A drone's canopy meets its lower shell along a rim, and the joint has to keep out rain, dust and pesticide drift. The canopy comes off for service, so the seal must survive being opened and shut.

Taken from the craft's centre, the rim runs through (165, 37), (114.5, 124.4), (52, 160.5), (52, 188) and (46, 194), mirrored to all four quarters. Screwed ears with 5.5 mm round ends stand out at (±155.7, ±62.2) and (±28, ±200.5). At each screw a 7 mm collar on the shell holds the two faces exactly 1 mm apart. Where the six arms leave, every 60 degrees from the x axis, the foot of a rubber seal continues the canopy's face. There the frame plate's edge comes out to 157 from the centre. At the four arms off the x axis the shell is cut away, 63 mm wide, for a 62 mm leg socket, whose top is flush with the shell's and carries the seal there. A 0.5 mm slot, open from below, is left on each side of the socket. We build 3,000 craft a year, one seal in each.

The gap is fixed at 1 mm, so thickness sets the squeeze. I take 1.5 mm sponge, which the collars let close by a third. Softness matters here: eight screws pull down a long plastic rim, and a hard gasket would bow it between them. The sponge should be closed-cell so that it doesn't soak up spray.

It is die-cut from sheet in one piece, so there is no joint to leak. The band follows the rim and is 6 mm wide. At the arms its inner edge lies at 159 mm, 2 mm clear of the frame plate. The gasket widens over the eight ears, and each has a 7.2 mm hole that drops over its collar. The collars also locate the limp ring while the canopy goes on.

The gasket alone doesn't keep drift out beside the four leg sockets. Their eight 0.5 mm slots run on inside its edge, and at least 2 mm of each would lie open between gasket and frame plate. The gasket can't reach over the plate, so I have these slots filled from below, over their full length, with neutral-cure silicone. This is done once sockets and shell are screwed on, and the silicone cures for a day before the craft flies. The canopy still lifts off freely, but whoever takes off the shell or a socket must cut the silicone and fill the slots afresh.

The part in build123d (millimetres):

```python
"""Shell gasket."""

from math import cos, pi, radians, sin, tan
from build123d import *

BLOCK_TO = 165
SIDE_ANGLES = (30, 150, 210, 330)
RIM_FLAT = 37
NOSE_HALF = 52
NOSE_Y = 194
NOSE_CHAMFER = 6
RIM_SIDE = BLOCK_TO * cos(pi / 6) + RIM_FLAT / 2
EAR_D = 11
EAR_OUT = 4.5
EAR_SHIFT = 24
END_EAR_X = 28
END_EAR_OUT = 6.5
COLLAR_D = 7
GASKET_T, GASKET_W = 1.5, 6  # closed-cell sponge, squeezed by a third


def polar(r, angle, across=0):
    a = radians(angle)
    return r * cos(a) - across * sin(a), r * sin(a) + across * cos(a)


def grid(width, length, y=0):
    return [(i * width / 2, y + j * length / 2) for i in (-1, 1) for j in (-1, 1)]


EARS = [polar(RIM_SIDE + EAR_OUT, a, s * EAR_SHIFT) for a, s in zip(SIDE_ANGLES, (-1, 1, -1, 1))]
EARS += grid(2 * END_EAR_X, 2 * (NOSE_Y + END_EAR_OUT))
EAR_ANGLES = (*SIDE_ANGLES, 270, 90, 270, 90)


def rim_outline(inset=0, ears=True):
    corner = polar(BLOCK_TO, 60, RIM_FLAT)
    quarter = [(BLOCK_TO, RIM_FLAT), polar(BLOCK_TO, 60, -RIM_FLAT), (NOSE_HALF, corner[1] - (NOSE_HALF - corner[0]) * tan(pi / 6)),
               (NOSE_HALF, NOSE_Y - NOSE_CHAMFER), (NOSE_HALF - NOSE_CHAMFER, NOSE_Y)]
    half = quarter + [(-x, y) for x, y in reversed(quarter)]
    with BuildSketch() as rim:
        Polygon(*half, *[(-x, -y) for x, y in half], align=None)
        if inset:
            offset(amount=-inset, kind=Kind.INTERSECTION)
        for (x, y), a in zip(EARS if ears else (), EAR_ANGLES):
            with Locations(Pos(x, y) * Rot(0, 0, a) * Pos(-EAR_D / 2, 0)):
                SlotOverall(2 * EAR_D, EAR_D)
    return rim.sketch


with BuildPart() as gasket:
    with BuildSketch():
        add(rim_outline())
        add(rim_outline(GASKET_W, ears=False), mode=Mode.SUBTRACT)
        with Locations(EARS):
            Circle(COLLAR_D / 2 + 0.1, mode=Mode.SUBTRACT)
    extrude(amount=GASKET_T)

result = gasket.part
```
